The moving rod of an electric cylinder slides through a bronze bush and a wiper, both for 35 mm. Its stroke is 160 mm. Heights run from the rod's lower end.

- Bottom: screws into a piston, M32 × 1.5, 20 mm deep.
- Inside: a 20 mm ball screw with a 24 mm bush at its tip reaches up to 184 mm when the rod is in.
- Top, at 240 mm: the shoulder of a gland seats here; its M30 × 1 end is 12 mm long. A bearing of 26 mm and a washer, 6.5 mm together, then a 21 mm nut, hang below that thread.
- The lowest 40 mm stays short of the bush in normal running.
- Both threads are tightened with plain spanners, to about 50 N·m. The gland goes on last, with the rod already in its barrel; a key in the piston then keeps the rod from turning.
- Load: 7.5 kN push and pull.

Visitors see the rod, and it must resist wear and rust indoors. 360 a year.

The rod has to be straight, hard-surfaced and hollow. I start from ground C45 tube, 35 mm outside and 25 mm inside, turn the ends and hard-chrome it with both threads masked, for chrome would make them bind. The bore passes the 24 mm bush with 1 mm of play, and the wall is 5 mm.

The foot is threaded M32 × 1.5 against a 35 mm shoulder, with a relief groove of 29.8 mm behind the thread. That groove is the weakest section: 207 mm², or 36 MPa at 7.5 kN.

The head is bored out 19.5 mm deep. The first 12 mm takes the gland's M30 × 1 end, and the rest clears the bearing and washer with 1 mm to spare. About 2.5 mm of wall remains there.

Two flats, 30 mm across and 14 mm long, take the spanner. They lie between 21.5 and 35.5 mm from the foot, so they stay in the barrel, short of the bush and the wiper.

The part in FreeCAD (millimetres):

```python
"""Rod."""

import FreeCAD as App
import Part
from FreeCAD import Vector

LEAD_IN = 0.5
ROD_D, ROD_BORE, ROD_L = 35, 25, 240
ROD_THREAD = (32, 1.5, 20)
GLAND_THREAD = (30, 1, 12)
FLATS_AF, FLATS_L = 30, 14  # for a plain spanner, on the gland's head and on the rod's foot
SWIVEL = (12, 26, 4)
STUB_WASHER = (13, 24, 2.5)


def bevelled(rows):
    """Rows of (diameter, z) or (diameter, z, chamfer) that close to an outline, as points on the XZ plane with the chamfers cut."""
    corners, out = [Vector(r[0] / 2, 0, r[1]) for r in rows], []
    for k, (row, here) in enumerate(zip(rows, corners)):
        ways = [corners[k - 1] - here, corners[(k + 1) % len(rows)] - here]
        out += [here + w.normalize() * row[2] for w in ways] if len(row) > 2 else [here]
    return out


def half_section(outside, inside):
    """The face that a turned piece is revolved from; both lists run up the axis."""
    points = bevelled([*outside, *inside[::-1]])
    return Part.Face(Part.makePolygon(points + points[:1]))


def spanner_flats(z):
    return [Part.makeBox(ROD_D, ROD_D, FLATS_L, Vector(-ROD_D / 2, y, z)) for y in (FLATS_AF / 2, -FLATS_AF / 2 - ROD_D)]


RELIEF = 2.65  # behind the rod's thread
ROD_ROOM = GLAND_THREAD[2] + SWIVEL[2] + STUB_WASHER[2] + 1  # the gland's thread and its relief, with the lower thrust bearing and the nut's washer
ROD_FLATS_Z = ROD_THREAD[2] + 1.5  # they stay inside the barrel, short of the wiper
ROD_OUTSIDE = [(ROD_THREAD[0], 0, 1), (ROD_THREAD[0], ROD_THREAD[2] - RELIEF), (ROD_THREAD[0] - 2.2, ROD_THREAD[2] - RELIEF), (ROD_THREAD[0] - 2.2, ROD_THREAD[2]),
               (ROD_D, ROD_THREAD[2]), (ROD_D, ROD_L, LEAD_IN)]
ROD_INSIDE = [(ROD_BORE, 0, LEAD_IN), (ROD_BORE, ROD_L - ROD_ROOM), (GLAND_THREAD[0] + 0.2, ROD_L - ROD_ROOM), (GLAND_THREAD[0] + 0.2, ROD_L - ROD_ROOM + 2),
              (GLAND_THREAD[0], ROD_L - ROD_ROOM + 2), (GLAND_THREAD[0], ROD_L)]

rod = half_section(ROD_OUTSIDE, ROD_INSIDE).revolve(Vector(0, 0, 0), Vector(0, 0, 1), 360)
rod = rod.cut(spanner_flats(ROD_FLATS_Z))

result = rod
Part.show(result)
```
